One finger should release the drawer at the back of a robot vacuum and pull it out. Heights are from the floor, depths from the robot's centre.

The latch sits in a pocket of the drawer's rear wall, 33 mm wide and open to the rear; the wall has R159.6 and runs from 17 to 67 high. At depths 139.8 to 143.1 the pocket widens into grooves, 37.2 mm across and 36 to 64.5 high. The latch moves 3.5 mm down in them. The pocket's floor, 17 to 19 high, is open from depth 155.6 to the rear, 32.4 mm wide, so that the latch's face can pass down through it.

It catches behind the shell's lip, whose lower edge is 68.3 high and whose inner face is at about 156.2. Pushing the drawer home must work it by itself.

A spring of 6.5 mm diameter stands at depth 151.5 and ends at 39 high. It gives 3.4 N at rest and 4.8 N when pressed. The drawer is smoke-tinted polycarbonate and often wet. 50,000 a year.

The latch is part of the drawer's visible wall, so it is moulded from the same smoke polycarbonate and follows the same curve, 32 mm wide.

Rails 25 mm long run in the 28.5 mm grooves. The difference is the 3.5 mm stroke, so the groove ends are the stops. The hook rises to 70.3 mm, 2 mm above the shell's edge, and clears it by 1.5 mm when pressed. Its front is a ramp of 24°. At 4.8 N of spring force, closing takes about 4.8 × tan 24° = 2.1 N plus friction.

The finger goes into a recess 25.6 mm wide and presses on its sill. Behind the sill the floor is sunk by 2 mm, so the same finger can then pull. Two cheeks underneath hold the spring's end. Three chevrons below the recess show the direction. The flanks taper toward the face, so the face half of the mould forms them up to the rails, and no slides are needed.

The model, in CadQuery:

```python
"""Latch. The strip in the middle of the container: a finger in the recess pushes it down, and its hook leaves the shell's lip."""

import math
import cadquery as cq

DRAFT = 0.7
SHUT_OFF = 3  # the lean of edges along which the mould's halves shut on each other
CORNER_R = 1
THIN = 2  # container, trays, covers
BIN_R = 159.6
BIN_Z = (17, 43, 67)
LATCH_X = 16
LATCH_RECESS = (12.8, 43, 65)
LATCH_LIP, LATCH_RAMP = 2, 24  # behind the sill of the recess; slope of the hook
LATCH_Y, LATCH_RAIL = (-140.2, -142.7), (18.2, 39.5, 64.5)


def along_y(x0, x1, z0, z1, y0, y1, draft=0, r=0):
    """A block extruded from y0, where it has its size, to y1, with draft."""
    plane = cq.Plane(((x0 + x1) / 2, y0, (z0 + z1) / 2), xDir=(1, 0, 0), normal=(0, y1 - y0, 0))
    sketch = cq.Sketch().rect(x1 - x0, z1 - z0)
    if r:
        sketch = sketch.vertices().fillet(r)
    return cq.Workplane(plane).placeSketch(sketch).extrude(abs(y1 - y0), taper=draft)


def latch_face(inset=0):
    low, seam, high = BIN_Z
    r = BIN_R - inset
    return (
        cq.Workplane("XZ")
        .polyline([(0, low), (r - 0.3, low), (r, seam), (r - 0.4, high), (0, high)])
        .close()
        .revolve(360, (0, 0), (0, 1))
    )


def latch_recess():
    half, sill, lintel = LATCH_RECESS
    recess = along_y(-half, half, sill, lintel, -161, LATCH_Y[1], DRAFT, r=2)
    return recess.faces(">Y").edges().fillet(CORNER_R)


def latch_sink():
    """The floor is sunk behind the sill, which the finger pulls by; it widens to a window in the back."""
    half, sill, _ = LATCH_RECESS
    floor, window = THIN + 0.4 - BIN_R, LATCH_Y[0] + 1
    lean, spread = ((window - floor) * math.tan(math.radians(angle)) for angle in (SHUT_OFF, DRAFT))
    x = half - 2.9 + lean
    sink = along_y(-x, x, -lean, sill + 0.3 + lean, window, floor, SHUT_OFF)
    return sink.intersect(
        along_y(-half - spread, half + spread, sill - LATCH_LIP - spread, 80 + spread, window, floor, DRAFT)
    )


low, _, high = BIN_Z
(back, rail), sill = LATCH_Y, LATCH_RECESS[1]
under, ramp = sill - LATCH_LIP - THIN, 4.3 / math.tan(math.radians(LATCH_RAMP))

latch = (
    along_y(-LATCH_X, LATCH_X, low + 0.3, high - 0.05, -161, -150)
    .cut(latch_face(THIN))
    .union(along_y(-LATCH_X - 1, LATCH_X + 1, under, high - 0.05, -158, back, DRAFT))
)
latch = (
    latch.edges()
    .filter(lambda edge: edge.geomType() != "LINE" and abs(edge.Center().z - under) < 0.1)
    .fillet(CORNER_R)
)
latch = latch.intersect(latch_face())
latch = latch.intersect(along_y(-LATCH_X, LATCH_X, 0, 80, back, -161, DRAFT))  # the flanks are drafted toward the face

# rails, hook, cheeks for the spring
rails = along_y(-LATCH_RAIL[0], LATCH_RAIL[0], *LATCH_RAIL[1:], rail, back)
hook = (
    cq.Workplane("YZ")
    .polyline([(-156, high - 1), (-156, high + 3.3), (-155, high + 3.3), (ramp - 155, high - 1)])
    .close()
    .extrude(10, both=True)
    .intersect(along_y(-8, 8, 60, 80, -156, -144, DRAFT))
)
cheek = along_y(3.6, 5, under - 3, under + 1, -158, -147, DRAFT)
latch = latch.union(rails).union(hook).union(cheek).union(cheek.mirror("YZ"))

latch = latch.cut(latch_recess()).cut(latch_sink())

chevron = [(0, -1.4), (2.6, 0.4), (2.6, 1.4), (0, -0.2), (-2.6, 1.4), (-2.6, 0.4)]
for k in range(3):
    latch = latch.cut(
        cq.Workplane("XZ", origin=(0, -BIN_R + 0.5, sill - 4.5 - 3.6 * k)).polyline(chevron).close().extrude(2)
    )

result = latch
```
